A small obstacle radar looks out through a window in the nose of an inspection robot. It needs a stand on the flat steel sheet below it. 120 a year.

Datum: the point on that sheet midway between two M6 threads, which lie 78 mm to the left and right.
- The radar's underside must be 38 mm above the sheet and level.
- Its two M4 fixing screws come down from above, 10 mm ahead of the datum and 41 mm to each side. The unit is 94 mm wide and 50 mm deep, with its middle 28 mm ahead of the datum, and weighs 90 g.
- The stand has to fit an opening in a second sheet just above the first: 200 mm wide, and starting 30 mm ahead of the datum.
- Dry room, but with jolts from kerbs. The radar must keep its aim.

The radar needs a level shelf 38 mm up and two feet at ±78 mm. One strip bent into a hat gives all of that without welding. It is 3 mm 5052 sheet, laser-cut and bent four times with 3 mm inside radii.

The strip is 40 mm deep, from 20 mm ahead of the datum to 20 mm behind it. The legs stand 122 mm apart outside, so the M4 fixings at ±41 mm lie between them with room for nuts underneath. The feet reach out to ±92 mm, 8 mm inside the opening, and have 6.6 mm holes.

The M4 holes are 5.4 mm, for pressed-in nuts, because nobody can hold a loose nut under the shelf once it is fitted. The radar overhangs the front edge, but at 90 g even a hard jolt puts only a few newtons on the sheet. In the dry it stays uncoated.

CAD program (build123d, mm):

```python
"""Nose bracket. A hat from the flat steel sheet up to the radar.
The brief's datum lies at x = -440, y = 0, z = 386; ahead is -x and up is +z."""

from build123d import *

SKIN = 2  # aluminium sheet
FENDER_Z = 390
TAPE_GAP = 2
PLATE = 3
COVER_Z = FENDER_Z - SKIN - TAPE_GAP  # top of the flat steel sheet
CLEAR = {3: 3.4, 4: 4.5, 5: 5.5, 6: 6.6, 8: 9}
CLINCH = {3: (4.2, 6.3, 1.5), 4: (5.4, 7.9, 2), 5: (6.4, 8.7, 2), 6: (8.7, 11, 4)}  # self-clinching nuts: hole, body, height
DOWN = (Align.CENTER, Align.CENTER, Align.MAX)


def outline(corners, plane=Plane.XY):
    """A polygon whose corners are (x, y) or (x, y, radius)."""
    with BuildSketch(plane) as sketch:
        Polygon(*[c[:2] for c in corners], align=None)
        for x, y, r in (c for c in corners if len(c) == 3):
            fillet(sketch.vertices().sort_by_distance((x, y, 0))[0], r)
    return sketch.sketch


def hole(d, depth, lead=0):
    """A hole down from each current place, with a lead-in chamfer or countersink."""
    Cylinder(d / 2, depth, align=DOWN, mode=Mode.SUBTRACT)
    if lead:
        Cone(d / 2, d / 2 + lead, lead, align=DOWN, mode=Mode.SUBTRACT)


def bent_strip(line, thickness, radius, plane):
    """Section of sheet along a polyline that is one of its faces, here the hat's underside; the sheet lies to the line's left."""
    points = [Vector(p) for p in line]
    left = [Vector(0, 0, 1).cross((b - a).normalized()) for a, b in zip(points, points[1:])]
    outer, inner = [line[0]], [tuple(points[0] + left[0] * thickness)[:2]]
    for p, a, b in zip(points[1:], left, left[1:]):
        convex = a.cross(b).Z > 0
        outer.append((p.X, p.Y, radius + thickness * convex))
        inner.append((*tuple(p + (a + b) * (thickness / (1 + a.dot(b))))[:2], radius + thickness * (not convex)))
    return outline(outer + [line[-1], tuple(points[-1] + left[-1] * thickness)[:2]] + inner[::-1], plane)


RADAR_AT = (-468, 0, 424)
RADAR_SCREWS = [(x, -18) for x in (-41, 41)]
RADAR_PLACE = Pos(RADAR_AT) * Rot(0, 0, 90)
NOSE_BRACKET_X = (-460, -420)
NOSE_BRACKET_SCREWS = [(sum(NOSE_BRACKET_X) / 2, y) for y in (-78, 78)]

half = [(92, COVER_Z), (58, COVER_Z), (58, RADAR_AT[2] - PLATE)]
with BuildPart() as bracket:
    extrude(bent_strip([(-y, z) for y, z in half] + half[::-1], PLATE, PLATE, Plane.YZ.offset(NOSE_BRACKET_X[0])), NOSE_BRACKET_X[1] - NOSE_BRACKET_X[0])
    with Locations(RADAR_PLACE), Locations(*RADAR_SCREWS):
        hole(CLINCH[4][0], PLATE)
    with Locations(*[(x, y, COVER_Z + PLATE) for x, y in NOSE_BRACKET_SCREWS]):
        hole(CLEAR[6], PLATE)

result = bracket.part
```
